Between the knit glove on the back of a hand and the rigid plate strapped over it, this part spreads the pressure; it stays with the glove when the plate is lifted off, and is washed with it. The plate's underside is arched across the hand to a radius of 127 mm and measures about 75 mm along the hand and 85 to 95 mm across it, and a sideways knock on the equipment above can tilt it with 3.1 N m. The set is worn for sessions of about an hour at 0 to 40 °C, and 200 are made yearly.

Soft foam suits the skin side of a plate, and can be sewn to the glove. It is cut flat on the laser, so it needs no tool, and takes up the arch when it is laid on the hand.

The blank is 69 mm along the hand and 79 mm across, which covers most of the plate. Laid to the 127 mm radius it spans 78.5 mm. As long as the straps keep the whole pad pressed, the tilting moment adds 6 × 3,100 / (69 × 78.5²) = 0.044 MPa at its edge, for a moment. But that takes a steady strap pull of 6 × 3,100 / 78.5 = 237 N, which no hand would bear for an hour. At 100 N the knock leaves only 3 × (78.5 / 2 − 3,100 / 100) = 25 mm of the width pressed, with 2 × 100 / (69 × 25) = 0.12 MPa at the edge; below 3,100 / (78.5 / 2) = 79 N the plate tips until the straps draw tight.

I keep the thickness to 2 mm. Thicker foam would let the plate rock more on the hand, and the plate is the reference for everything measured from it.

The model, in build123d:

```python
"""Pad."""

import math
from itertools import accumulate, pairwise
from build123d import *

UNDER_R = 127
PAD_X0, PAD_X1, PAD_T, PAD_ANGLE = -49, 20, 2, 36


def polar(r, angle):
    return r * math.cos(math.radians(angle)), r * math.sin(math.radians(angle))


def spot(place, x=0, y=0, z=0):
    return (place * Pos(x, y, z)).position


def length_of(legs):
    return sum(length for length, _ in legs)


def station(legs, s=math.inf):
    """The place on a centre line at the distance s, heading along it."""
    x = y = heading = 0
    for length, turn in legs:
        run = min(s, length)
        bend = turn * run / length
        dx, dy = polar(2 * run / math.radians(bend) * math.sin(math.radians(bend / 2)) if bend else run, heading + bend / 2)
        x, y, heading, s = x + dx, y + dy, heading + bend, s - run
    return Pos(x, y) * Rot(Z=heading)


def ribbon(legs, left, right, start=0, end=None):
    """The face between two offsets of a centre line."""
    end = end or length_of(legs)
    breaks = [start, *(s for s in accumulate(length for length, _ in legs) if start + 0.01 < s < end - 0.01), end]
    with BuildSketch() as face:
        with BuildLine():
            for a, b in pairwise(breaks):
                for side in (left, right):
                    p, m, q = (spot(station(legs, s), 0, side) for s in (a, (a + b) / 2, b))
                    if (m - (p + q) / 2).length > 0.001:
                        ThreePointArc(p, m, q)
                    else:
                        Line(p, q)
            for s in (start, end):
                Line(spot(station(legs, s), 0, left), spot(station(legs, s), 0, right))
        make_face()
    return face.sketch


def tape(path, width, thickness):
    with BuildPart() as part:
        extrude(Pos(Z=-width / 2) * ribbon(path[1], thickness / 2, -thickness / 2), width)
    return part.part


PAD = ((Rot(Z=90 - PAD_ANGLE / 2) * Pos(UNDER_R - PAD_T / 2, 0) * Rot(Z=90), [((UNDER_R - PAD_T / 2) * math.radians(PAD_ANGLE), PAD_ANGLE)]),
       PAD_X1 - PAD_X0, PAD_T)

result = tape(*PAD)
```
